We need the front strip at the foot of a bench machine's base; it holds the switches and sockets. Measure x from the machine's middle, y back from the strip's front face, z up from its lower edge.

- End plates stand 694 mm apart, each with M3 screws at y 7, z 4 and z 35.
- The fascia's underside is at z 38.
- A 1 mm bottom cover comes up from below to z 1, behind y 3, with M4 screws at x ±150, y 8.
- Two rocker switches snap into 28.5 × 22 openings at x −280 and −236, z 20. Their clips grip up to 2.5 mm.
- A USB socket, 15.5 mm square, sits at x 226, z 22, with M3 screws 28 apart.
- A 9-pin socket sits at x 288.5, z 22, with screws 25 apart. Its flange must lie 1 mm behind the front, and the plug's shell must enter.

Plugs are pushed in daily. The strip needs an earth point. 300 a year.

The strip is long and has the same needs along its whole length: a face, a seat for the bottom cover and metal for end screws. That suits an extrusion in 6063-T6, about 208 m a year.

The face is 2.5 mm thick, which the rocker switches' clips can grip. Behind it, a 6 mm ledge at the bottom takes the cover's two M4 threads. A 5.5 mm flange at the top stiffens the face under the fascia. Both are thick enough for the M3 end threads, 8 mm deep, so no brackets are needed. They leave 25.5 mm between them, and the 22 mm switch openings fit there.

The openings are milled. Around the 9-pin socket the wall is thinned from behind to 1 mm, so that the flange sits far enough forward for the plug. The D-shaped opening is 1.8 mm larger all round than the socket's nose, to pass the plug's shell. An M3 thread in the rear of the top flange takes the earth wire.

CAD program (build123d, mm):

```python
"""Lower strip, drawn in its place in the machine: its front face lies at y 15 and its lower edge at z 15."""

import math
from build123d import *

X, Y, Z = Vector(1, 0, 0), Vector(0, 1, 0), Vector(0, 0, 1)
CUT = Mode.SUBTRACT


def grid(xs, ys, zs):
    """Every combination of the given coordinates; a number stands for a list of one."""
    xs, ys, zs = ([v] if isinstance(v, (int, float)) else v for v in (xs, ys, zs))
    return [Vector(x, y, z) for x in xs for y in ys for z in zs]


def pair(half, middle=0):
    return [middle - half, middle + half]


PITCH = {3: 0.5, 4: 0.7, 5: 0.8, 6: 1}
CLEAR = {3: 3.4, 4: 4.5, 5: 5.5, 6: 6.6}
BASE_W = 700
BASE_Z = 15
LEDGE_Z0 = 16
LEDGE_Z1 = 22
BOTTOM_FRONT_SCREWS = grid(pair(150), 23, BASE_Z)
STRIP_BOND = Vector(-150, 26, 50.2)
FASCIA_WALL, CHEEK_T = 2.5, 3
FASCIA_X = BASE_W / 2 - CHEEK_T
NOSE_Z0 = 53
STRIP_Y = 15
STRIP_PORTS = ((22, 19), (22, 50))
STRIP_FACE = Plane((0, STRIP_Y, 35), x_dir=X, z_dir=-Y)
ROCKER_XS, ROCKER_CUT = (-280, -236), (28.5, 22)  # KCD4 cut-out
USB_X, USB_SCREWS = 226, grid(pair(14), 2, 0)
DSUB_X, DSUB_SCREWS, DSUB_WALL = 288.5, grid(pair(12.5), 2, 0), 1  # DE-9


def outline(*corners):
    """A face through corners (x, y), or (x, y, radius) where one is rounded."""
    points, runs = [Vector(c[0], c[1]) for c in corners], []
    for k, here in enumerate(points):
        radius = corners[k][2] if len(corners[k]) > 2 else 0
        back, on = (points[k - 1] - here).normalized(), (points[(k + 1) % len(points)] - here).normalized()
        half = math.radians(back.get_angle(on)) / 2
        reach = radius / math.tan(half) if radius else 0
        runs.append((here + back * reach, here + (back + on).normalized() * (radius / math.sin(half) - radius) if radius else None, here + on * reach))
    edges = []
    for (start, middle, end), after in zip(runs, runs[1:] + runs[:1]):
        if middle is not None:
            edges.append(Edge.make_three_point_arc(start, middle, end))
        if (after[0] - end).length > 1e-6:
            edges.append(Edge.make_line(end, after[0]))
    face = Face(Wire(edges))
    return face if face.normal_at().Z > 0 else -face


def rectangle(x0, x1, y0, y1, radius=0):
    return outline((x0, y0, radius), (x1, y0, radius), (x1, y1, radius), (x0, y1, radius))


def symmetric(*corners):
    """An outline from its right half, which is mirrored in x."""
    return outline(*corners, *((-c[0], *c[1:]) for c in reversed(corners)))


def along(axis, face, start, end, mode=Mode.ADD):
    """Extrudes a section along X (drawn in y, z), Y (drawn in x, z) or Z (drawn in x, y)."""
    plane = Plane.YZ if axis == X else Plane.XZ if axis == Y else Plane.XY
    extrude(Pos(axis * start) * plane.location * face, amount=end - start, dir=axis, mode=mode)


def aim(point, way):
    """The place whose -z points along way: a screw there goes that way into the work."""
    return Plane(point, z_dir=-Vector(way)).location


def aimed(points, way, shift=0):
    return [aim(p + Vector(way) * shift, way) for p in points]


def spun(*profile):
    """A solid of revolution about z through corners (radius, z)."""
    return Solid.revolve(Plane.XZ * outline(*profile), 360, Axis.Z)


def set_in(solid, places, mode=Mode.ADD):
    add([place * solid for place in places], mode=mode)


def hole(points, way, *profile):
    """Holes from points along way, through corners (diameter, depth)."""
    set_in(spun((0, 0), *((d / 2, -deep) for d, deep in profile), *([(0, -profile[-1][1])] if profile[-1][0] else [])), aimed(points, way), CUT)


def drilled(points, way, d, depth, blind=False):
    hole(points, way, (d, 0), (d, depth), *[(0, depth + 0.3 * d)] * blind)


def tapped(points, way, d, depth):
    """A blind thread; the tap drill goes two pitches deeper."""
    core, deep = d - PITCH[d], depth + 2 * PITCH[d]
    hole(points, way, (d, 0), (d, depth), (core, depth), (core, deep), (0, deep + 0.3 * core))


def tapped_through(points, way, d, thickness):
    drilled(points, way, d, thickness)


def cleared(points, way, d, thickness):
    drilled(points, way, CLEAR[d], thickness)


def moved(points, by):
    return [p + by for p in points]


def on(plane, points):
    return [plane.from_local_coords(p) for p in points]


def window(plane, face, depth):
    """Cuts an opening drawn on a panel's front."""
    extrude(plane * face, amount=depth, dir=-plane.z_dir, mode=CUT)


def centred(at, length, width, radius=0):
    return rectangle(at.X - length / 2, at.X + length / 2, at.Y - width / 2, at.Y + width / 2, radius)


def dsub_outline(grow):
    """The D of a DE-9 socket's nose."""
    return Pos(0, 2) * symmetric((7.4 + grow, -4 - grow, 2.2), (8.7 + grow, 4 + grow, 2.2))


t, back = FASCIA_WALL, STRIP_Y + FASCIA_WALL
with BuildPart() as strip:
    along(X, outline((STRIP_Y, BASE_Z), (back, BASE_Z), (back, LEDGE_Z0), (28, LEDGE_Z0), (28, LEDGE_Z1), (back, LEDGE_Z1), (back, NOSE_Z0 - 5.5), (26, NOSE_Z0 - 5.5), (26, NOSE_Z0), (STRIP_Y, NOSE_Z0)), -FASCIA_X, FASCIA_X)
    for x in ROCKER_XS:
        window(STRIP_FACE, centred(X * x, *ROCKER_CUT, 1.6), t)
    window(STRIP_FACE, centred(Vector(USB_X, 2), 16, 16, 2.2), t)
    window(STRIP_FACE, Pos(DSUB_X, 0) * dsub_outline(1.8), t)  # passes the plug's shell
    window(STRIP_FACE.offset(-DSUB_WALL), centred(Vector(DSUB_X, 2), 35, 14, 2.2), t)  # the flange is let in from behind
    tapped([STRIP_BOND], -Y, 3, 6.5)
    cleared(on(STRIP_FACE, moved(USB_SCREWS, X * USB_X) + moved(DSUB_SCREWS, X * DSUB_X)), Y, 3, t)
    tapped_through(moved(BOTTOM_FRONT_SCREWS, Z), Z, 4, LEDGE_Z1 - LEDGE_Z0)
    for hand in (-1, 1):
        tapped([Vector(hand * FASCIA_X, y, z) for y, z in STRIP_PORTS], X * -hand, 3, 8)

result = strip.part
```
